A small robot's wheel axle is carried by a housing bolted to the hull's 3 mm aluminium side wall. The wall alone is too flexible there. Design the piece that stiffens it, between wall and housing.

Datum: axle centre, x toward the robot's middle, y up.
- Housing flange: 50 across, three M4 screws on a 42 circle at 100, 220 and 340 degrees.
- A bearing 28 across must be held in the housing by this piece. A 16 mm shaft collar turns through it.
- Four M4 motor screws at (13.7, 45.4), (47.1, 5.6), (35.1, 63.4) and (68.5, 23.6), with 9.4 mm heads. Each moves 1.5 mm either way along a 40 degree line to tension a chain.
- Wheel load: 70 N up, 58 mm outside the wall, and 49 N sideways at the tread, 127 mm below the axle.
- Chain pull: 330 N.
- A cover's lip lies above the line from (-32, 55) to (8, 75).
- The wall is flat down to y = -21. Below that it bends inward to the hull's floor, with an outer radius of 7 mm.
- Wet, outdoors. Two of the four corners are mirror images. 100 a year.

The wheel bends the wall with 70 × 0.058 + 49 × 0.127 = 10.3 N m, so the piece should spread that over a wide area and tie the axle to the motor screws. A flat 2 mm plate of 5052-H32, 114 × 94 mm, does both and brings the clamped thickness to 5 mm.

It is laser-cut, deburred and powder coated. Being flat, it turns over to serve the mirrored corners, so one shape covers all four.

The 22 mm axle hole clears the 16 mm collar by 3 mm all round, yet leaves a 3 mm shoulder against the 28 mm bearing. The motor screws get slots 4.5 wide with 3 mm between end centres, set at 40 degrees, which gives the 1.5 mm each way. The heads alone do not keep water out: with a screw at the end of its travel, the slot reaches 5.25 mm from the screw's centre and the head only 4.7 mm, so 0.55 mm stays open. The plate must be bedded on the wall in sealant, and the housing's flange on the plate, or water creeps under the flange to the axle hole. Once the chain is tensioned, a bead of sealant round each motor screw's head closes what is open of its slot. The upper outer corner is cut off from (8, 71) to (-32, 43) to stay under the cover's lip. The lower edge stops at y = -23, just past the start of the wall's bend; the housing flange overhangs it by 2 mm, well below the lowest housing screw at y = -13.5. Corners are rounded to 3 mm.

CAD program (FreeCAD, mm):

```python
"""Drive plate. Stiffens the hull's side under the axle housing and the motor's posts."""

import math
import FreeCAD as App
import Part
from FreeCAD import Vector

CLEAR = {3: 3.4, 4: 4.5, 5: 5.5, 8: 9}  # clearance holes, ISO 273 medium
CHAIN_PITCH = 6.35
CHAIN_LINKS = 34
AXLE_TEETH = 20
MOTOR_TEETH = 14
FREE_LINKS = CHAIN_LINKS - (AXLE_TEETH + MOTOR_TEETH) / 2
CHAIN_C = CHAIN_PITCH / 4 * (FREE_LINKS + math.sqrt(FREE_LINKS ** 2 - 2 * ((AXLE_TEETH - MOTOR_TEETH) / math.pi) ** 2))
CHAIN_RISE = 40
DRIVE_PLATE_T, DRIVE_PLATE = 2, ((-32, -23), (82, -23), (82, 71), (8, 71), (-32, 43))
AXLE_HOLE = 22
HOUSING_PCD = 42
MOTOR_POSTS = (28, 52)
TENSION = 3
SIDES = (-1, 1)


def corners(length, width):
    return [(i * length / 2, j * width / 2) for i in SIDES for j in SIDES]


def ring_of(diameter, count, start=0):
    angles = [math.radians(start + 360 * k / count) for k in range(count)]
    return [(diameter / 2 * math.cos(a), diameter / 2 * math.sin(a)) for a in angles]


def at(frames, points, z=0):
    """Each of the points in each of the frames."""
    return [frame * App.Placement(Vector(x, y, z), App.Rotation()) for frame in frames for x, y in points]


def slot(travel, width, height):
    """A slot along x, centred on the origin, with its ends' centres travel apart."""
    x, r = travel / 2, width / 2
    outline = Part.Wire([
        Part.LineSegment(Vector(-x, -r, 0), Vector(x, -r, 0)).toShape(),
        Part.Arc(Vector(x, -r, 0), Vector(x + r, 0, 0), Vector(x, r, 0)).toShape(),
        Part.LineSegment(Vector(x, r, 0), Vector(-x, r, 0)).toShape(),
        Part.Arc(Vector(-x, r, 0), Vector(-x - r, 0, 0), Vector(-x, -r, 0)).toShape(),
    ])
    return Part.Face(outline).extrude(Vector(0, 0, height))


HOUSING_HOLES = ring_of(HOUSING_PCD, 3, 60)
POST_HOLES = [(CHAIN_C + x, y) for x, y in corners(*MOTOR_POSTS)]

bottom = -DRIVE_PLATE_T / 2
chain = App.Placement(Vector(0, 0, 0), App.Rotation(Vector(0, 0, 1), CHAIN_RISE))

points = [Vector(x, y, bottom) for x, y in DRIVE_PLATE]
outline = Part.makePolygon(points + points[:1])
plate = Part.Face(outline).extrude(Vector(0, 0, DRIVE_PLATE_T))
upright = [e for e in plate.Edges if e.BoundBox.ZLength > DRIVE_PLATE_T / 2]
plate = plate.makeFillet(3, upright)

holes = [Part.makeCylinder(AXLE_HOLE / 2, DRIVE_PLATE_T, Vector(0, 0, bottom))]
for place in at([chain], HOUSING_HOLES, bottom):
    holes.append(Part.makeCylinder(CLEAR[4] / 2, DRIVE_PLATE_T).transformed(place.toMatrix()))
for place in at([chain], POST_HOLES, bottom):
    holes.append(slot(TENSION, CLEAR[4], DRIVE_PLATE_T).transformed(place.toMatrix()))

result = plate.cut(holes)
Part.show(result)
```
